In a wafer pod's door, two turning cams each drive two sliding bolts; this is the bar between cam and bolt tip. Datum: the bar's sliding face, at the point where the cam drives it.

The cam is a disc from height 6.8 to 9.8 with a track 6.4 mm wide. It moves the bar 11 mm and can push or pull with 190 N if this bar jams. The bar runs in a channel 24.4 mm wide with a ceiling at height 6.7, and leaves the door through a slot 24.4 mm wide and 8.6 mm high. The ceiling is two cross ribs, which stay between 22 and 111 mm from the datum as the bar slides.

At its far end it carries a roller, 8 mm across and 15.4 mm long, on a 3 × 24 mm steel pin. The pin's axis is 128 mm from the datum at height 4.2. The roller must lead, and it bears 16 N from the wafers plus the gasket's push.

No grease is allowed, and static must pass from door to roller. 80,000 a year.

The bar slides dry and carries charge, so it is carbon-filled PEEK. At 80,000 a year it is moulded complete, with two slides for the pin's holes.

A solid bar would sink and waste costly material. This one is a 2.5 mm plate, 24 mm wide, with ribs up to 6.5 mm that leave 0.2 mm under the ceiling. The flat side slides, and the mould parts there.

A 6 mm follower stands up into the cam's track. At its root, without counting the ribs beside it, 190 N at a lever of 5.8 mm gives 190 × 5.8/20.5 = 54 MPa, about half of what PEEK bears. It is cored from below, to avoid a sink mark.

The far end forks into two 4 mm cheeks with 16 mm between them, so the roller has 0.3 mm a side. Holes of 2.9 mm would be too tight for the 3 mm pin: it would stretch their edges by 0.1/2.9 = 3.4%, and carbon-filled PEEK breaks at about 2%, so the cheeks would crack. The holes are therefore 2.98 mm, which grips an m6 pin, at most 3.008 mm thick, at a stretch of 0.028/2.98 = 0.9%. The cheeks end 3 mm past the pin, 1 mm short of the roller's nose, so the roller always touches first.

CAD program (build123d, mm):

```python
"""Latch arm."""

import math
from functools import cache
from build123d import *

DRAFT = 1
CUT = Mode.SUBTRACT
ON_BASE = (Align.CENTER, Align.CENTER, Align.MIN)
PLAY = 0.2


def symmetric(*half):
    """A whole outline from its right half."""
    return [*half, *((-x, y) for x, y in reversed(half) if x)]


def span(x0, x1, y0, y1):
    return [(x0, y0), (x1, y0), (x1, y1), (x0, y1)]


DOOR_H = 307
DOOR_WALL = 3
CAM_Z = 10
CAM_T = 3
LOCKED_R = 31.5
STROKE = 11
FOLLOWER_D = 6
ARM_W = 24
ARM_H = 6.5
ARM_Z = DOOR_WALL + PLAY
ROLLER_D, AXLE_D, FORK_T, FORK_H = 8, 3, 4, 7.2
AXLE_Z = ROLLER_D / 2 + PLAY
ARM_RIB_PITCH = 24
BOLT_SUNK = 1
ARM_L = DOOR_H / 2 - BOLT_SUNK - ROLLER_D / 2 + STROKE - LOCKED_R  # from follower to axle


def posts(places, d, start, end, mode=Mode.ADD, plane=Plane.XY, draft=DRAFT):
    """Round bosses or cored holes: d across at start, narrowing toward end."""
    high = abs(end - start)
    with Locations(*(plane.location * Location((x, y, start), (180 * (end < start), 0, 0)) for x, y in places)):
        if draft:
            Cone(d / 2, d / 2 - high * math.tan(math.radians(draft)), high, align=ON_BASE, mode=mode)
        else:
            Cylinder(d / 2, high, align=ON_BASE, mode=mode)


def holes(places, d, start, end, plane=Plane.XY):
    posts(places, d, start, end, CUT, plane, 0)


def pads(outlines, start, end, mode=Mode.ADD, plane=Plane.XY, r=0, draft=DRAFT):
    """Pads or pockets: these outlines at start, narrowing toward end."""
    with BuildSketch(plane.offset(start)) as sketch:
        for outline in outlines:
            add(Face(Wire.make_polygon(outline)))
        if r:
            fillet(sketch.vertices(), r)
    extrude(sketch.sketch, end - start, dir=plane.z_dir, taper=draft, mode=mode)


def around(places, w, h):
    return [span(x - w / 2, x + w / 2, y - h / 2, y + h / 2) for x, y in places]


def paired(*outlines):
    return [[(side * x, y) for x, y in outline][::side] for outline in outlines for side in (1, -1)]


@cache
def make_arm():
    # A ribbed bar from the follower pin to a fork for the roller
    w, neck, bolt, nose = ARM_W / 2, 14, ARM_L - 8, ARM_L + 3
    with BuildPart() as arm:
        pads([symmetric((4, -5), (w, neck), (w, bolt + 3))], 0, 2.5, r=2, draft=0)
        pads([*paired([(0.2, 0), (2.8, 0), (w, neck + 2), (w, bolt + 1), (w - 2, bolt + 1), (w - 2, neck + 2.5)]), span(-1, 1, neck + 2, bolt + 1)], 2.5, ARM_H)
        pads(around([(0, y) for y in (*range(neck + 2, int(bolt) - 10, ARM_RIB_PITCH), bolt + 1)], ARM_W - 2, 1.8), 2.5, ARM_H - 1)
        for side in (1, -1):
            pads([[(bolt, 0), (nose, 0), (nose, FORK_H - 1.8), (nose - 1.8, FORK_H), (bolt, FORK_H)]], side * (w - FORK_T), side * w, plane=Plane.YZ, draft=0)
        # A light press for the pin: carbon-filled PEEK breaks at a stretch of about 2%
        holes([(ARM_L, AXLE_Z)], AXLE_D - 0.02, -w, w, Plane.YZ)
        posts([(0, 0)], FOLLOWER_D, 2.5, CAM_Z + CAM_T - ARM_Z, draft=0)
        posts([(0, 0)], 2.6, 0, CAM_Z - ARM_Z + 1, CUT)
    return arm.part


result = make_arm()
```
